- Pushes seed that sticks out of the pockets of a turning seed roller, so that each drops at its proper place.
- Datum: the roller's axis; x along the direction in which the roller is drawn out of its housing, y square to it. The part works on the −y side.
- Roller: 60 mm across with 24 pockets, whose bottoms are 25.9 mm from the axis. A groove 0.9 mm wide and 25 mm in root radius runs round it through the pockets. The roller turns so that its −y side moves toward +x, and has 0.3 mm of end play each way.
- Housing: two pilot holes for 2.9 mm tapping screws at (29, −38) and (39, −38), in a seat 0.25 mm to one side of the groove's middle.
- The roller must slide out along x with the part in place.
- Under 2 N m turns the roller.
- Seed dressing and damp dust.
- 400 a year.

The blade has to reach under a seed, so it must lie deeper than the pocket's bottom. I set its upper edge 25.5 mm from the axis at x = 0: 0.4 mm below the pocket and 0.5 mm above the groove's root. The tip lies at x = −3, which is 25.7 mm from the axis. At x = −9 it would be √(9² + 25.5²) = 27.0 mm from the axis, 1.1 mm above the pocket's bottom, where it strikes a seed's side and can jam it in the pocket. I round the tip by only 0.1 mm, so that its round ends 25.8 mm from the axis, still below the pocket; a round of 0.3 mm would end at 26.1 mm, 0.2 mm above the pocket's bottom.

That edge is straight and parallel to x, so the roller slides out along it. From the tip the lower edge slopes away at about 39°. It leaves the roller's outline after some 11° of turn, less than the pocket pitch of 15°, and by then the seed is out.

I laser-cut it flat from 0.5 mm spring steel, which leaves 0.2 mm on each side in the groove. The roller's end play is more than that, so the groove's wall can rub on the blade, but only the roller's own weight on a slope, under 1 N, presses it there. Grade 301 is hard enough to keep its tip and doesn't rust in seed dressing. Two 3.4 mm holes take the screws, and two screws keep the blade from turning when a seed jams.

CAD program (build123d, mm):

```python
"""Ejector."""

from functools import cache
from math import radians, sin, tan
from build123d import *

CLEAR = {3: 3.4, 4: 4.5, 5: 5.5, 6: 6.6, 8: 9, 10: 11}  # ISO 273, medium
EJECTOR_T = 0.5
EJECTOR_R = 25
EJECTOR_SCREWS = ((29, -38), (39, -38))


def outline(*corners):
    """A face through corners (x, y), or (x, y, radius) where one is rounded."""
    points, runs = [Vector(*c[:2]) for c in corners], []
    for k, (c, p) in enumerate(zip(corners, points)):
        a, b = (points[k - 1] - p).normalized(), (points[(k + 1) % len(points)] - p).normalized()
        r, half = c[2] if len(c) > 2 else 0, radians(a.get_angle(b)) / 2
        runs.append([p + a * (r / tan(half)), p + (a + b).normalized() * (r / sin(half) - r), p + b * (r / tan(half))] if r else [p])
    edges = []
    for run, after in zip(runs, runs[1:] + runs[:1]):
        if len(run) > 1:
            edges.append(Edge.make_three_point_arc(*run))
        if (after[0] - run[-1]).length > 1e-6:
            edges.append(Edge.make_line(run[-1], after[0]))
    return Face(Wire(edges))


@cache
def make_ejector():
    """Origin on the roller's axis, x along the roller's way out; its tip lies in the groove."""
    top, end, low = -EJECTOR_R - 0.5, EJECTOR_SCREWS[1][0] + 6, EJECTOR_SCREWS[1][1] - 6
    with BuildPart() as ejector:
        with BuildSketch():
            add(outline((-3, top, 0.1), (20, low, 4), (end, low, 3), (end, top, 3)))  # the tip, with its round, lies deeper than the pockets
        extrude(amount=EJECTOR_T)
        with Locations(*EJECTOR_SCREWS):
            Hole(CLEAR[3] / 2)
    return ejector.part


result = make_ejector()
```
